Design the rear half of a toy dog's hollow head. It meets the face at the plane x = 0, where the head is about 32 mm wide and its crown is near z = 31; x points backward, and z runs up the neck stub's axis. The face brings three pegs, 1.6 mm across and 2 mm long, at (y, z) = (0, 28.2) and (±13.6, 11).

Below, the head closes round a 9 mm neck stub and sits on a joint plane that crosses the axis near z = -1 and rises 16° to the back. Two soft ears come with tabs 4.1 mm long and 1.6 mm thick, each ending in a foot 4 mm wide and 1.2 mm thick that lies 1.8 mm under the skin. The tabs are centred at (2.5, ±11.9, 26.4), lean 40° outward and slope 12° down to the back. Children press the crown with 50 N and pull the ears. 300,000 a year, with as few mould slides as possible.

The ears must hold without a fastener, and the shape should leave its mould straight backward.

Each ear therefore gets a slot that is open at the plane x = 0. The tab slides in from the front, and the face closes the slot behind it. The slot is 1.7 mm wide at its end and slightly wider at its mouth, so fingers of the core can form it without a slide. Beside it the skin is thickened to a flat seat 1.8 mm deep. The ear's foot bears under this seat, so a pull goes into the shell and not only into the bond.

The piece is ABS with a 1.3 mm wall, domed against the 50 N. A floor, 1 mm thick at its edge, closes round the stub with a half hole 4.55 mm in radius, and thickens outward for draft. Three 3.6 mm bosses with holes 1.7 mm across and 3 mm deep take the pegs.

The model, in build123d:

```python
"""Back of head."""

import math
from bisect import bisect
from functools import cache
from itertools import accumulate
from build123d import *

WALL = 1.3
DRAFT = 1
FIT = 0.05  # each side of a bonded peg, tab or plug
PEG_D = 1.6
PEG_L = 2
BOSS_D = 3.6
NECK_AT, NECK_TILT = (-21.8, 0, 34.4), 29
HEAD_AT, HEAD_TILT = (-23.2, 0, 35), 13
STUB_D = 9
HEAD_FLOOR_Z = 3.3
HEAD_FLOOR_T = 1
HEAD_PEGS = ((0, 28.2), (13.6, 11), (-13.6, 11))
EYEBALL_AT, EYEBALL_R, LID_T = (-7, 7.8, 16.6), 7, 0.25
NOSE_Z = 17
MUZZLE_Z = 13
WRINKLES = (
    (0.6, (0, 12.1, -0.6), (4, 7.9, -0.9), (8, 5.4, -0.7)),  # lip
    (0.6, (8, 5.4, -0.7), (9.6, 5.2, -0.6), (11.3, 5.9, -0.2)),  # corner of the mouth
    (1.9, (1.6, 13.5, 0.2), (5.8, 9.2, 0.6), (10.3, 7.2, 1.2)),  # jowl
    (0.5, (0, 14.8, -0.4), (0, 13.4, -0.5), (0, 12.1, -0.4)),  # cleft under the nose
    (0.6, (0, 20.1, -0.4), (2.8, 19.1, -0.5), (5.2, 15.9, -0.3)),  # fold over the nose
    (0.8, (5.2, 15.9, -0.3), (9.4, 11.6, -0.7), (12, 7.4, -0.7)),  # fold along the muzzle
    (1.3, (3.8, 20.4, -0.3), (5.2, 22.8, -0.7), (8.4, 23.8, -0.2)),  # hollow under the brow
    (1.1, (3.6, 24.2, 0.2), (7.2, 25.6, 0.6), (11.6, 23.6, 0.3)),  # brow
    (0.5, (8.4, 13.4, -0.1), (11.2, 12.7, -0.4), (13.4, 14.2, -0.2)),  # under the eye
    (0.6, (0, 20.8, -0.2), (0, 24, -0.5), (0, 27.8, -0.7)),  # furrow
    (1.2, (1.7, 20.6, 0.6), (2.1, 23.8, 0.8), (4.8, 26, 0.6)),  # frown
    (0.7, (0.8, 25.6, -0.1), (4.3, 27.7, -0.8), (11, 25.8, -0.2)),  # over the brow
    (0.6, (0.6, 28.4, -0.2), (3, 29.5, -0.8), (6.3, 29.2, -0.2)),  # forehead
    (0.5, (6.8, 21.9, -0.1), (10.4, 22, -0.5), (13.6, 18.9, -0.1)),  # eyelid
)
EAR_TAB_AT, EAR_TAB_LEAN, EAR_TAB_SLOPE = (2.5, 11.9, 26.4), 40, 12  # on the skin
EAR_TAB_L = 4.1
EAR_TAB_T = 1.6
EAR_SEAT = 1.8
EAR_FOOT_W = 4
SIDES = {"right": 1, "left": -1}


def sin(a):
    return math.sin(math.radians(a))


def cos(a):
    return math.cos(math.radians(a))


def tan(a):
    return math.tan(math.radians(a))


def merge(a, b, blend):
    near = max(blend - abs(a - b), 0)
    return min(a, b) - (near**3 / (6 * blend**2) if near else 0)


def common(a, b, blend):
    return -merge(-a, -b, blend)


def clay(*masses):
    """Masses (blend, form), each blended into those before it; a negative blend scoops it out."""

    def form(x, y, z):
        d = 99
        for blend, mass in masses:
            d = merge(d, mass(x, y, z), blend) if blend >= 0 else common(d, -mass(x, y, z), -blend)
        return d

    return form


def egg(centre, radii, tilt=0, full=2, ahead=0):
    """An ellipsoid, squarer if full is over 2; ahead draws its front half out into a barrel of that length."""
    (cx, cy, cz), (a, b, c), co, si = centre, radii, cos(tilt), sin(tilt)

    def form(x, y, z):
        u, w = (x - cx) * co + (z - cz) * si, (z - cz) * co - (x - cx) * si
        p, q, r = (u / ahead) ** 2 if ahead and u < 0 else abs(u) / a, abs(y - cy) / b, abs(w) / c
        k = (p**full + q**full + r**full) ** (1 / full) + 1e-9
        return (k - 1) / (math.hypot((p / k) ** (full - 1) / a, (q / k) ** (full - 1) / b, (r / k) ** (full - 1) / c) + 1e-9)

    return form


def limb(start, start_r, end, end_r):
    """A cone with a ball at each end."""
    length = math.dist(start, end)
    (ux, uy, uz), slope = ((b - a) / length for a, b in zip(start, end)), (end_r - start_r) / length

    def form(x, y, z):
        x, y, z = x - start[0], y - start[1], z - start[2]
        along = x * ux + y * uy + z * uz
        across = math.sqrt(max(x * x + y * y + z * z - along * along, 0))
        t = min(max(along + across * slope / math.sqrt(1 - slope * slope), 0), length)
        return math.hypot(along - t, across) - start_r - slope * t

    return form


def under(form, depth):
    """What lies deeper than depth under the surface of a form."""

    def inner(x, y, z):
        d = form(x, y, z)
        slope = math.hypot(form(x + 0.3, y, z) - form(x - 0.3, y, z), form(x, y + 0.3, z) - form(x, y - 0.3, z), form(x, y, z + 0.3) - form(x, y, z - 0.3)) / 0.6
        return d + depth * (0.3 + 0.7 * slope)

    return inner


def beyond(plane):
    """All that lies on the side to which the plane's normal points."""
    (ox, oy, oz), (nx, ny, nz) = plane.origin, plane.z_dir
    return lambda x, y, z: (ox - x) * nx + (oy - y) * ny + (oz - z) * nz


def relief(strokes):
    """The height over (y, z) of soft ridges and grooves, alike on both sides."""
    dabs = []
    for width, *points in strokes:
        length = math.dist(points[0][:2], points[1][:2]) + math.dist(points[1][:2], points[2][:2])
        count = math.ceil(1.5 * length / width)
        for t in (i / count for i in range(count + 1)):
            y, z, high = (a * (1 - t) * (1 - 2 * t) + 4 * b * t * (1 - t) + c * t * (2 * t - 1) for a, b, c in zip(*points))
            dabs.append((y, z, width**2, high * length / count / width / math.sqrt(math.pi)))
    return lambda y, z: sum(high * math.exp(-((abs(y) - u) ** 2 + (z - v) ** 2) / spread) for u, v, spread, high in dabs)


def profile(form, foot, out, up, poles, count, first_step):
    """Points along the form's outline from pole to pole, in the half plane that stands out from its axis."""
    foot, out, up, step = tuple(foot), tuple(out), tuple(up), 0.4
    place = lambda r, h: tuple(f + r * o + h * u for f, o, u in zip(foot, out, up))

    def settle(r, h):
        for _ in range(5):
            d = form(*place(r, h))
            dr, dh = (form(*place(r + 1e-4, h)) - d) * 1e4, (form(*place(r, h + 1e-4)) - d) * 1e4
            slope = math.hypot(dr, dh)
            r, h = r - d * dr / slope**2, h - d * dh / slope**2
            if abs(d) < 0.01:
                break
        return r, h, -dh / slope, dr / slope

    line, end = [settle(0.2, poles[0])], settle(0.2, poles[1])
    while math.dist(line[-1][:2], end[:2]) > 1.2 * step and len(line) < 500:
        r, h, dr, dh = line[-1]
        line.append(settle(r + step * dr, h + step * dh))
    line = [p[:2] for p in (*line, end)]
    run = [0, *accumulate(map(math.dist, line, line[1:]))]
    even, points = first_step * count or run[-1], []
    for t in (j / count for j in range(count + 1)):
        s = even * t + (run[-1] - even) * t**3
        k = min(bisect(run, s), len(run) - 1)
        points.append(place(*settle(*(a + (b - a) * (s - run[k - 1]) / (run[k] - run[k - 1]) for a, b in zip(line[k - 1], line[k])))[:2]))
    return points


def sections(form, foot, top, start, around, count, first_step=0):
    """Closed sections of a form, ring after ring round the axis through two points inside it."""
    foot, up = Vector(foot), (Vector(top) - Vector(foot)).normalized()
    first = (Vector(start) - up * Vector(start).dot(up)).normalized()
    poles = []
    for h, way in ((0, -1), ((Vector(top) - foot).length, 1)):
        while (d := form(*(foot + up * h))) < -1e-4:
            h -= way * max(d, -1) / 2
        poles.append(h)
    outs = [first * cos(360 * i / around) + up.cross(first) * sin(360 * i / around) for i in range(around)]
    return list(zip(*(profile(form, foot, out, up, poles, count, first_step) for out in outs)))


def lofted(rings):
    """A smooth solid through rings of points; the first and the last are laid flat and close it."""
    rings = [[Vector(p) for p in ring] for ring in rings]
    for ring in (rings[0], rings[-1]):
        a, b, c = (ring[len(ring) * k // 3] for k in range(3))
        normal = (b - a).cross(c - a).normalized()
        ring[:] = [p - normal * (p - a).dot(normal) for p in ring]
    return Solid.make_loft([Wire([Edge.make_spline([*ring, ring[0]], parameters=list(range(len(ring) + 1)))]) for ring in rings])


def post(x, z, d, y0, y1, draft=DRAFT):
    """A round boss, peg or hole along y: d across at y0, and drafted thinner toward y1 (thicker, if draft is negative)."""
    length, foot = abs(y1 - y0), Plane((x, y0, z), z_dir=(0, y1 - y0, 0))
    return Solid.make_cone(d / 2, d / 2 - length * tan(draft), length, foot) if draft else Solid.make_cylinder(d / 2, length, foot)


def turned(*points):
    """The outline (r, z) turned about z."""
    with BuildPart() as part:
        with BuildSketch(Plane.XZ):
            Polygon(*points, align=None)
        revolve(axis=Axis.Z)
    return part.part


def slab(plane):
    """A large block on the side to which the plane's normal points."""
    return Solid.make_box(200, 200, 100, plane.shift_origin(plane.from_local_coords((-100, -100, 0))))


def for_side(part, side):
    """Pieces of the two sides are drawn on the right, and mirrored for the left."""
    return part if side == "right" else part.mirror(Plane.XZ)


HEAD = Pos(HEAD_AT) * Rot(0, -HEAD_TILT, 0)
NECK = Pos(NECK_AT) * Rot(0, -NECK_TILT, 0)
EAR_TAB = Pos(EAR_TAB_AT) * Rot(-EAR_TAB_LEAN, 0, 0) * Rot(0, EAR_TAB_SLOPE, 0)
SKULL = [
    (0, egg((-0.3, 0, 17.4), (14.6, 15.8, 13.1), -14, full=2.25)),
    (5, egg((-1.8, 0, 9.1), (14.8, 15.6, 8.8), full=2.2)),  # cheeks
    (4, egg((0.6, 0, -0.6), (10.9, 13.1, 10), 10)),  # neck
]
BROW_AND_MUZZLE = [
    (5, egg((-9.4, 7.4, 20.7), (4.1, 5.8, 4.8), -13)),  # brow
    (4, egg((-9.5, 9.5, 13.7), (4.2, 4.3, 4.5))),  # cheekbone
    (2.5, egg((-13, 0, 7.4), (6.6, 8, 5), -8)),  # chin
    (2.5, limb((-15.2, 0.3, 14.2), 4.1, (-14.4, 5.7, 10.1), 4.3)),  # upper lip
    (1.5, egg((-14, 0, 16.4), (3.9, 4.2, 3.4))),  # bridge of the nose
    (-2.2, egg((-16, 8.8, 18.6), (4.6, 4.6, 5.2))),  # eye socket
]
EYELID = (1.5, egg(EYEBALL_AT, (EYEBALL_R + LID_T,) * 3))
NECK_JOINT = Plane(HEAD.inverse() * NECK * Pos(0, 0, FIT) * Rot(180, 0, 0))


def both_sides(form):
    return lambda x, y, z: form(x, math.hypot(y, 0.5), z)


@cache
def head_solid():
    form, height = clay((0, both_sides(clay(*SKULL, *BROW_AND_MUZZLE, EYELID))), (-2, beyond(NECK_JOINT.offset(2)))), relief(WRINKLES)
    rings = sections(form, (-10, 0, NOSE_Z), (5, 0, NOSE_Z), (0, 0, -1), 168, 102, 0.34)
    with BuildPart() as head:
        add(lofted([[(x - height(y, z) if x < 0 else x, y, z) for x, y, z in ring] for ring in rings]))
        add(slab(NECK_JOINT), mode=Mode.SUBTRACT)
    return head.part


def along_head(y, z, d, x0, x1, draft=DRAFT):
    """A boss, peg or hole along the head's x, drafted like a post."""
    return post(y, z, d, -x0, -x1, draft).rotate(Axis.Z, 90)


@cache
def head_room():
    """The room in the head, less the floor that grips the neck stub."""
    room = under(both_sides(clay(*SKULL, *BROW_AND_MUZZLE)), WALL)
    behind_wrinkles = lambda x, y, z: room(min(x, 1.035 * x), y, z)
    inside = clay((0, behind_wrinkles), (-2, beyond(NECK_JOINT.offset(3))))
    hole, reach = STUB_D / 2 + FIT, 25
    rise, top = (reach - hole) * tan(1.5 * DRAFT), HEAD_FLOOR_Z + HEAD_FLOOR_T
    with BuildPart() as part:
        add(lofted(sections(inside, (-10, 0, MUZZLE_Z), (5, 0, MUZZLE_Z), (0, 0, 1), 80, 72)))
        add(turned((hole, HEAD_FLOOR_Z), (reach, HEAD_FLOOR_Z - rise), (reach, top + rise), (hole, top)).rotate(Axis.Z, 30), mode=Mode.SUBTRACT)
    return part.part


def ear_slot():
    """The slot for the right ear's tab, which widens toward the rim of the back of the head."""
    with BuildPart() as part:
        for x, more in ((EAR_TAB_L / 2 + FIT, 0), (-EAR_TAB_L, 3 * EAR_TAB_L * tan(DRAFT / 2))):
            with BuildSketch(Plane(EAR_TAB * Plane.YZ.offset(x).location)), Locations((0, -EAR_SEAT / 2)):
                Rectangle(EAR_TAB_T + 2 * FIT + more, EAR_SEAT + 2)
        loft(ruled=True)
    return part.part


def ear_seat():
    return EAR_TAB * Box(4 * EAR_TAB_L, EAR_FOOT_W + 0.4, EAR_SEAT, align=(Align.CENTER, Align.CENTER, Align.MAX))


with BuildPart() as room:
    add(head_room())
    add([along_head(y, z, BOSS_D, -1, 16, -DRAFT / 2) for y, z in HEAD_PEGS], mode=Mode.SUBTRACT)
    add([for_side(ear_seat(), side) for side in SIDES], mode=Mode.SUBTRACT)
with BuildPart() as back:
    add(head_solid())
    add(slab(Plane.ZY), mode=Mode.SUBTRACT)
    add(room.part, mode=Mode.SUBTRACT)
    add([for_side(ear_slot(), side) for side in SIDES], mode=Mode.SUBTRACT)
    add([along_head(y, z, PEG_D + 2 * FIT, 0, PEG_L + 1) for y, z in HEAD_PEGS], mode=Mode.SUBTRACT)

result = back.part
```
